A vehicle's roof is held down at the rear by two long M6 screws, which pass upright through a thin-walled frame tube. Something inside the tube must carry the clamping force.

- Tube: 30 x 30 mm, 2 mm wall, mild steel, welded and coated afterwards.
- One screw at each of two places, 270 mm to either side of the vehicle's centre.
- The screw's head bears on the tube's underside; sheet metal lies flat on its top, so nothing may stand proud.
- Holes through the tube may be up to 14 mm.
- Clamping force: 5 kN a screw.
- Outdoors, under the roof's edge.
- 200 a year.

Tightened across a hollow tube, the screw would draw the two 2 mm walls together and lose its tension. A short length of steel pipe between screw head and top sheet takes the force instead.

Pipe of 10.2 mm outside and 1.6 mm wall leaves a 7 mm bore, which passes M6 with 1 mm of play. Its section is 43 mm², so 5 kN gives 116 MPa, half the yield of S235. The small outside diameter removes little of the tube's flat face.

It is sawn to 30 mm, the tube's full height, and welded in at both ends; the welds are dressed flush so that the sheet lies flat. Being the same mild steel as the tube, it welds without trouble and is coated with the frame. Stock pipe needs only a saw, where a turned spacer would cost a lathe operation and be no better.

The model, in CadQuery:

```python
"""Rail sleeve."""

import cadquery as cq

SQUARE = (30, 30, 2)
SLEEVES = {6: (10.2, 1.6, 10.5), 8: (13.5, 2.3, 13.75), 10: (17.2, 2.9, 17.5)}  # pipe that keeps a bolt from crushing a tube, welded in and dressed flush: diameter, wall and its hole, by thread


def ring(bore, d, height):
    return cq.Workplane("XY").circle(d / 2).circle(bore / 2).extrude(height)


thread = 6
length = SQUARE[1]

d, wall, _ = SLEEVES[thread]

result = ring(d - 2 * wall, d, length)
```
